- Fixed axle for the crank gear of a small walking robot.
- Wall: 3 mm plastic sheet (2.85 to 3.15) with a reamed 5.0 mm hole that sets the gear's centre.
- An M3 screw passes through, with a 7 mm washer at the outer end and a nut and washer behind the wall.
- On it turn two plastic sheets clamped together, 6.0 mm thick (up to 6.3), with a 6.0 mm bore. Their inner face belongs 2.0 mm off the wall.
- A nut 1.2 mm thick stands on that inner face, 12.75 mm from the axis, and must not touch the wall.
- Side load: about 12 N with the motor stalled, 4 N from the teeth and 8 N from the crank pin. 60 rpm, no lubricant.
- 200 a year are needed.

Free-cutting brass turns quickly and is a good dry partner for a plastic gear. One piece does three jobs in three steps.

The spigot is 4.95 mm across and centres the bush in the wall. At 2.6 mm it is shorter than the thinnest sheet, so the screw clamps the wall and not the spigot's end.

The 9 mm flange is 1.8 mm thick. It holds the gear off the wall: even with the gear pushed against it, the 1.2 mm nut keeps 0.6 mm of clearance.

The running part is 5.8 mm across, for 0.2 mm of play, and 6.5 mm long. Nominal sheets have 0.5 mm of end play on it and the thickest 0.2 mm, so the gear stays free when the screw is tight. The bore is 3.2 mm, and both ends have a lead-in.

The part in FreeCAD (millimetres):

```python
"""Axle bush. Its spigot fixes the gear's centre; the axle screw clamps its flange to the wall, and the gear runs free on it.

z = 0 is the spigot's end, inside the wall; the wall's face on the gear's side is at z = 2.6, and z runs on toward the gear."""

import FreeCAD as App
import Part
from FreeCAD import Vector

M3_HOLE = 3.2
BUSH_D = 5.8
BUSH_L = 8.3
FLANGE_D, FLANGE_T = 9, 1.8                               # keeps the nut on the gear's inner face 0.6 off the wall
SPIGOT_HOLE, SPIGOT_L = 5, 2.6                            # the bush's pilot in the wall
PILOT_PLAY, LEAD_IN = 0.05, 0.3
SPIGOT_D = SPIGOT_HOLE - PILOT_PLAY


def stepped(*steps):
    """A turned piece of (diameter, length) steps up from z = 0, with a lead-in at each end."""
    cylinders = []
    z = 0
    for diameter, length in steps:
        cylinders.append(Part.makeCylinder(diameter / 2, length, Vector(0, 0, z)))
        z += length
    part = cylinders[0].multiFuse(cylinders[1:]).removeSplitter()
    rims = sorted([e for e in part.Edges if isinstance(e.Curve, Part.Circle)],
                  key=lambda e: e.CenterOfMass.z)
    return part.makeChamfer(LEAD_IN, [rims[0], rims[-1]])


BUSH_STEPS = [(SPIGOT_D, SPIGOT_L), (FLANGE_D, FLANGE_T), (BUSH_D, BUSH_L - FLANGE_T)]

blank = stepped(*BUSH_STEPS)
hole = Part.makeCylinder(M3_HOLE / 2, SPIGOT_L + BUSH_L + 2, Vector(0, 0, -1))
bush = blank.cut(hole)

result = bush
Part.show(result)
```
